- Hinge for a folding carrying handle on a cleanroom wafer rack.
- It passes through two walls with 4.1 mm holes; their inner faces are 99 mm apart, their outer faces 113 mm.
- Between the walls sits the handle: two arms, each 8.5 mm wide, outer faces 97 mm apart, with 4.1 mm holes. A 0.8 mm washer lies between each arm and its wall.
- The space between the arms is open.
- The rod must stay captive, come out for service, and not stand out beyond the walls.
- Proof load: 43 N from each arm, upward.
- Runs dry; meets water drops and isopropanol.
- Quantity: 600 a year.

A 4 mm bright rod in 304 fits the holes as it comes, so the lathe only faces and chamfers the ends and cuts two grooves. At 111 mm long it stops 1 mm inside each outer wall face.

That leaves no room for retainers outside the walls, so I put them in the open space between the arms. Two grooves, 3.2 mm in diameter and 0.7 mm wide, lie 39.5 mm either side of the middle and take standard snap-on clips. Whichever way the rod slides, a clip meets an arm.

The grooves are also the weakest sections, since the bending is constant between the arms. With 8.75 mm from arm centre to wall centre, 43 × 8.75 = 376 N·mm on 3.2 mm³ gives about 120 MPa, below the 205 MPa yield of soft 304. The 0.4 mm end chamfers help the rod through the washers.

The model, in CadQuery:

```python
"""Handle rod."""

import cadquery as cq

HANDLE_L = 97
ARM_W = 8.5
ROD_D = 4
ROD_L = 111
ROD_CHAMFER = 0.4
CLIP_GROOVE_D = 3.2
CLIP_GROOVE_W = 0.7
CLIP_X = HANDLE_L / 2 - ARM_W - 0.5  # in the open, between the handle's arms

rod = (
    cq.Workplane("XY")
    .circle(ROD_D / 2)
    .extrude(ROD_L / 2, both=True)
    .faces("<Z or >Z")
    .edges()
    .chamfer(ROD_CHAMFER)
)

groove_r = (CLIP_GROOVE_D + ROD_D) / 2
grooves = (
    cq.Workplane("XZ")
    .pushPoints([(groove_r, -CLIP_X), (groove_r, CLIP_X)])
    .rect(ROD_D, CLIP_GROOVE_W)
    .revolve(360, (0, 0, 0), (0, 1, 0))
)

result = rod.cut(grooves)
```
